- Eight of these posts hold the load deck of a carrier robot above its lower frame; 2400 a year.
- Foot: on the flat top of a 20 mm wide frame tube.
- Head: 161 mm higher, under a steel cap 18 mm square, which takes the deck frame's screw.
- Load: payload and deck weigh 1300 N together; at worst, with the payload ahead and aside, one post carries nearly all of it. In a hard stop each also takes 30 N forward, 189 mm above its foot.
- Two posts carry a spring bracket, whose screw pushes up with 220 N, 36 mm outboard, 127 mm above the foot.
- Two others are joined on their outer side to a 6 mm stop plate, up to 66 mm above the foot.
- Indoors, painted with the frame.

With 2400 a year and nothing to do but stand between two faces, the post should be a plain length of stock: square tube, 20 × 20 × 2 in S235, sawn square to 161 mm. There are no holes or end shapes; the tapped cap supplies the thread.

The 20 mm width matches the tube below, so the sides line up for welding, and the 18 mm cap leaves a 1 mm ledge all round for its weld. Flat sides also let the bracket and the stop plate lie against the post, which a round tube wouldn't.

Stresses are small. 1300 N on about 140 mm² is under 10 MPa. The stop adds 30 × 189 = 5.7 N m, about 8 MPa, and the spring bracket 220 × 36 = 7.9 N m, about 10 MPa. A 2 mm wall is therefore ample for strength, and it gives the welds something to bite on.

The model, in FreeCAD:

```python
"""Upright."""

import FreeCAD as App
import Part
from FreeCAD import Vector

HEIGHT = 260
DECK_T = 4
DECK_Z = HEIGHT - DECK_T
BASE_Z = 48
BASE_T = 3
BASE_TOP = BASE_Z + BASE_T
TUBE = 20
TUBE_WALL = 2
TUBE_R = 2
RIB_TOP = BASE_TOP + TUBE
CAP_T = 6
BEAM_T = 2
BEAM_H = 16
RAIL_TOP = DECK_Z - BEAM_H
POST_TOP = RAIL_TOP - BEAM_T - CAP_T


def square_tube(length):
    outer = Part.makeBox(TUBE, TUBE, length, Vector(-TUBE / 2, -TUBE / 2, 0))
    corners = [e for e in outer.Edges if e.BoundBox.ZLength > length / 2]
    outer = outer.makeFillet(TUBE_R, corners)
    bore = TUBE - 2 * TUBE_WALL
    inner = Part.makeBox(bore, bore, length + 2, Vector(-bore / 2, -bore / 2, -1))
    return outer.cut(inner)


upright = square_tube(POST_TOP - RIB_TOP)

result = upright
Part.show(result)
```
